Rear body section of a DC servo motor, 600 a year. Stations from its front rim; R is radius; angles from the front pin (3 mm, R62.5).

- Yoke: 140 outside, spigot 132.95 x 5.5; six M5 studs, R58.5 from 30°, nuts at 57.5.
- Winding, 104 across, to 13; commutator, 80 over its risers, 14 to 44.5.
- Six brush holders at 34, every 60°: 26 mm collars seated at R52, bodies 15.8 x 22.8, locked by M3 set screws.
- Bearing 47 x 14 from 49.5, floating on a 2.2 mm wave washer; 200 N.
- Sealed cover mouth, 132, from 50.5.
- Resolver mount, bore 66, at 57.5; pin R36, 90°; three M4, R41.5 from 105°.
- Tachometer, 48 bore, at 69.5; M3 at R27.5, 45° and 225°.
- Cover pillars: four M5, R55 from 45°.
- Thermostat: two M3, R56.3 at ±12.3°; earth: M4, R55, 200°.
- Link screws reached at R38.5, 60°, 180°, 300°; leads leave at R45, 150°.

Bearing, brushes and feedback all take their place from the rotor's axis, so one piece carries them. I cast it in A356 as a plain cup, which needs only a simple sand mould at 600 a year, and turn it all over.

A 93 mm room surrounds the commutator, opening to 109 mm for the winding. Each brush gets a 27 mm recess with a flat floor at radius 52, and a 16 x 23 mm slot through the wall. The long slot keeps the holder from turning, so the brush stays square to the bars. The studs pass between the recesses with 13 mm of metal to each.

The bearing bore is 47.02 mm, so the outer ring can slide as the shaft grows. A groove in it takes an O-ring that keeps the ring from creeping round.

The rear face at 57.5 carries most of the tapped holes, which are blind where they would open outside the seal. The link screws' access holes have 10 mm counterbores for rubber plugs.

The part in build123d (millimetres):

```python
"""Brush housing."""

import functools
import math
from build123d import *

BODY_D = 140
HEAD_L = 50
REGISTER_D = 133
REGISTER_L = 6
PILOT_PLAY = 0.05
EDGE, SEAM, BREAK = 0.5, 0.2, 0.3  # usual chamfer, the one beside a seam, and the break of other edges that a hand meets
POLES = 6  # brushes lie on the poles' centre lines, tie studs between the poles
STUD_R = 58.5
STUD_START = 30
PIN_R, PIN_HOLE_L = 62.5, 5.5  # one spring pin clocks each housing to the yoke
TAPS = {2.5: (0.45, 2.05), 3: (0.5, 2.5), 4: (0.7, 3.3), 5: (0.8, 4.2), 8: (1.25, 6.8)}  # pitch, tap drill
CLEAR = {3: 3.4, 4: 4.5, 5: 5.5}
THICK_GLAND = 1.55
THICK_GROOVE_W = 2.7
SLIP_PLAY = 0.02
BRUSH_AT, RECESS_D, RECESS_R = 34, 27, 52  # the recess's floor
HOLDER_SLOT_W, HOLDER_SLOT_L, HOLDER_SLOT_CORNER = 16, 23, 5.5  # it holds each brush square to the bars
WINDING_ROOM_D, WINDING_ROOM_END, BRUSH_ROOM_D, BRUSH_ROOM_END = 109, 17.5, 93, 48.8
COVER_SPIGOT_D, COVER_GROOVE_AT, HEAD_BACK = 132, 52.4, 57.5
REAR_HUB_D, REAR_HUB_END, TACH_PILOT_D, TACH_PILOT_L, SHAFT_HOLE_D = 66, 69.5, 48, 1.5, 18
REAR_BEARING = dict(bore=20, outside=47, width=14, inner=28.6, outer=40.5, ball=7.9)  # 6204
TACH_RELIEF_D = 42  # sunk into the pilot, clear of the tachometer's winding
REAR_BEARING_IN, BEARING_GROOVE_AT = 49.5, 52.5  # an O-ring keeps the floating outer ring from creeping round
HOLDER_SCREW_R = (BRUSH_ROOM_D / 2 + RECESS_R) / 2
GROMMET_R, GROMMET_ANGLE, GROMMET_POCKET_D = 45, 150, 16
GROMMET_HOLE = 10
GROMMET_WALL = 3
EARTH_R, EARTH_ANGLE, THERMOSTAT_R, MOUNT_PIN_R = 55, 200, 55, 36
M3_TAP_L, M3_DRILL_L, M4_TAP_L, M4_DRILL_L, M5_TAP_L, M5_DRILL_L = 6.5, 8, 9, 11.5, 9.5, 12
HOLDER_L = 9.8
LINK_R = 38.5
ACCESS_D, ACCESS_SEAT_D, ACCESS_SEAT_L, ACCESS_RELIEF_D, ACCESS_RELIEF_L = 7, 10, 1.5, 14, 3  # the way to each rear link screw
LINK_TAG_ANGLE = 26
TACH_SCREW_R = 27.5
TACH_SCREW_ANGLE = 45
WINDOW_ANGLES = (0, 90, 180, 270)
FEEDBACK_SCREW_R = 41.5
FEEDBACK_START = 105
MOUTH_PLAY = 0.2
PILLAR_R = 55
PILLAR_START = 45
WAVE_WASHER_HIGH = 2.2  # working height, as drawn
BIMETAL_THERMOSTAT_PITCH = 24  # between the screws
SPRING_PIN_D = 3  # nominal diameter: that of the drilled hole
UP = (Align.CENTER, Align.CENTER, Align.MIN)
DOWN = (Align.CENTER, Align.CENTER, Align.MAX)


def polar(radius, angle):
    return radius * math.cos(math.radians(angle)), radius * math.sin(math.radians(angle))


def circle_of(radius, count, start=0):
    return [polar(radius, start + 360 * k / count) for k in range(count)]


def slope(angle):
    return math.tan(math.radians(angle))


def radial(angle, radius, z):
    """A place on a barrel: its z points outward and its y along the barrel."""
    return Location(Plane(origin=(*polar(radius, angle), z), x_dir=(*polar(1, angle + 90), 0), z_dir=(*polar(1, angle), 0)))


def half_section(*corners):
    """The sketch to revolve, from corners (diameter, z)."""
    with BuildSketch(Plane.XZ) as section:
        with BuildLine():
            Polyline(*[(d / 2, z) for d, z in corners], close=True)
        make_face()
    return section.sketch


@functools.cache
def tapped_hole(size, thread_l, drill_l):
    """Cuts a blind thread down from z = 0, with the tap drill's hole beyond it."""
    core = TAPS[size][1]
    with BuildPart() as hole:
        revolve(half_section((0, 0), (size, 0), (size, -thread_l), (core, -thread_l), (core, -drill_l), (0, -drill_l - core / 2 * slope(20))), Axis.Z)
    return hole.part


LEAD_IN_D, LEAD_IN_L = 0.8, 1.1  # 20 degrees, for the O-ring on the yoke's spigot


def ring(inner, outer, start, end):
    return half_section((inner, start), (outer, start), (outer, end), (inner, end))


WASHER_SEAT = REAR_BEARING_IN + REAR_BEARING["width"] + WAVE_WASHER_HIGH
HEAD_END = REAR_HUB_END + TACH_PILOT_L
REAR_BORE_D = REAR_BEARING["outside"] + SLIP_PLAY  # the outer ring floats
HEAD_INSIDE = [(REGISTER_D + LEAD_IN_D, 0), (REGISTER_D, LEAD_IN_L), (REGISTER_D, REGISTER_L), (WINDING_ROOM_D, REGISTER_L), (WINDING_ROOM_D, WINDING_ROOM_END),
               (BRUSH_ROOM_D, WINDING_ROOM_END), (BRUSH_ROOM_D, BRUSH_ROOM_END), (REAR_BORE_D + 2 * EDGE, BRUSH_ROOM_END), (REAR_BORE_D, BRUSH_ROOM_END + EDGE),
               (REAR_BORE_D, WASHER_SEAT), (SHAFT_HOLE_D, WASHER_SEAT)]
HEAD_BARREL = [(BODY_D - 2 * SEAM, 0), (BODY_D, SEAM), (BODY_D, HEAD_L - BREAK)]
HEAD_REAR = [(TACH_PILOT_D - PILOT_PLAY - 2 * EDGE, HEAD_END), (TACH_PILOT_D - PILOT_PLAY, HEAD_END - EDGE), (TACH_PILOT_D - PILOT_PLAY, REAR_HUB_END),
             (REAR_HUB_D - PILOT_PLAY - 2 * EDGE, REAR_HUB_END), (REAR_HUB_D - PILOT_PLAY, REAR_HUB_END - EDGE), (REAR_HUB_D - PILOT_PLAY, HEAD_BACK),
             (COVER_SPIGOT_D - MOUTH_PLAY - 4 * EDGE, HEAD_BACK), (COVER_SPIGOT_D - MOUTH_PLAY, HEAD_BACK - 2 * EDGE), (COVER_SPIGOT_D - MOUTH_PLAY, HEAD_L),
             (BODY_D - 2 * BREAK, HEAD_L), HEAD_BARREL[-1]]
TACH_RELIEF = [(TACH_RELIEF_D, HEAD_END), (TACH_RELIEF_D, REAR_HUB_END)]
COVER_GROOVE_D, BEARING_GROOVE_D = COVER_SPIGOT_D - 2 * THICK_GLAND, REAR_BEARING["outside"] + 2 * THICK_GLAND
PILLARS = circle_of(PILLAR_R, 4, PILLAR_START)
FEEDBACK_SCREWS = circle_of(FEEDBACK_SCREW_R, 3, FEEDBACK_START)
TACH_SCREWS = circle_of(TACH_SCREW_R, 2, TACH_SCREW_ANGLE)
THERMOSTAT_SCREWS = [(THERMOSTAT_R, side * BIMETAL_THERMOSTAT_PITCH / 2) for side in (-1, 1)]
EARTH_SCREW, GROMMET = polar(EARTH_R, EARTH_ANGLE), polar(GROMMET_R, GROMMET_ANGLE)
BRUSH_ANGLES = [360 * k / POLES for k in range(POLES)]
PLUGS = [polar(LINK_R, a) for a in BRUSH_ANGLES[1::2]]
TAGS = [polar(GROMMET_R, a) for a in (BRUSH_ANGLES[2] + LINK_TAG_ANGLE, BRUSH_ANGLES[3] - LINK_TAG_ANGLE)]  # of the front and the rear link
MOUNT_PIN = polar(MOUNT_PIN_R, WINDOW_ANGLES[1])

with BuildPart() as housing:
    revolve(half_section(*HEAD_INSIDE, (SHAFT_HOLE_D, REAR_HUB_END), *TACH_RELIEF[::-1], *HEAD_REAR, *HEAD_BARREL[1::-1]), Axis.Z)
    revolve(ring(COVER_GROOVE_D, BODY_D, COVER_GROOVE_AT, COVER_GROOVE_AT + THICK_GROOVE_W), Axis.Z, mode=Mode.SUBTRACT)
    revolve(ring(SHAFT_HOLE_D, BEARING_GROOVE_D, BEARING_GROOVE_AT, BEARING_GROOVE_AT + THICK_GROOVE_W), Axis.Z, mode=Mode.SUBTRACT)
    for place in [radial(a, RECESS_R, BRUSH_AT) for a in BRUSH_ANGLES]:
        with Locations(place):
            Cylinder(RECESS_D / 2, BODY_D / 2, align=UP, mode=Mode.SUBTRACT)
        with BuildSketch(Plane(place)):
            RectangleRounded(HOLDER_SLOT_W, HOLDER_SLOT_L, HOLDER_SLOT_CORNER)
        extrude(amount=-HOLDER_L, mode=Mode.SUBTRACT)
    barrel = housing.faces().sort_by(SortBy.AREA)[-1]
    chamfer([edge for edge in barrel.edges() if edge.geom_type == GeomType.BSPLINE], BREAK)  # the recesses' mouths
    with Locations((0, 0, HEAD_BACK)):
        with PolarLocations(STUD_R, POLES, STUD_START):
            Cylinder(CLEAR[5] / 2, HEAD_BACK, align=DOWN, mode=Mode.SUBTRACT)
        with PolarLocations(HOLDER_SCREW_R, POLES):
            Cylinder(3 / 2, HEAD_BACK - BRUSH_AT, align=DOWN, mode=Mode.SUBTRACT)
        with Locations(*PILLARS):
            add(tapped_hole(5, M5_TAP_L, M5_DRILL_L), mode=Mode.SUBTRACT)
        with Locations(*FEEDBACK_SCREWS):
            Hole(4 / 2, HEAD_BACK - BRUSH_ROOM_END)
        with Locations(*PLUGS):
            CounterBoreHole(ACCESS_D / 2, ACCESS_SEAT_D / 2, ACCESS_SEAT_L, HEAD_BACK - BRUSH_ROOM_END)
        with Locations(MOUNT_PIN):
            Cylinder(SPRING_PIN_D / 2, PIN_HOLE_L, align=DOWN, mode=Mode.SUBTRACT)
        with Locations(EARTH_SCREW):
            add(tapped_hole(4, M4_TAP_L, M4_DRILL_L), mode=Mode.SUBTRACT)
        with Locations(*THERMOSTAT_SCREWS):
            add(tapped_hole(3, M3_TAP_L, M3_DRILL_L), mode=Mode.SUBTRACT)
        with Locations(GROMMET):
            Hole(GROMMET_HOLE / 2, GROMMET_WALL)
    with Locations(*[(*p, BRUSH_ROOM_END) for p in PLUGS]):  # keeps the floor away from the link screws' heads
        Cylinder(ACCESS_RELIEF_D / 2, ACCESS_RELIEF_L, align=UP, mode=Mode.SUBTRACT)
    with Locations(*TAGS):  # the way for the motor leads
        Cylinder(GROMMET_POCKET_D / 2, HEAD_BACK - GROMMET_WALL, align=UP, mode=Mode.SUBTRACT)
    with Locations(*[(*p, REAR_HUB_END) for p in TACH_SCREWS]):
        add(tapped_hole(3, M3_TAP_L + 1, M3_DRILL_L + 1), mode=Mode.SUBTRACT)
    with Locations((PIN_R, 0, REGISTER_L)):
        Cylinder(SPRING_PIN_D / 2, PIN_HOLE_L, align=UP, mode=Mode.SUBTRACT)

result = housing.part
```
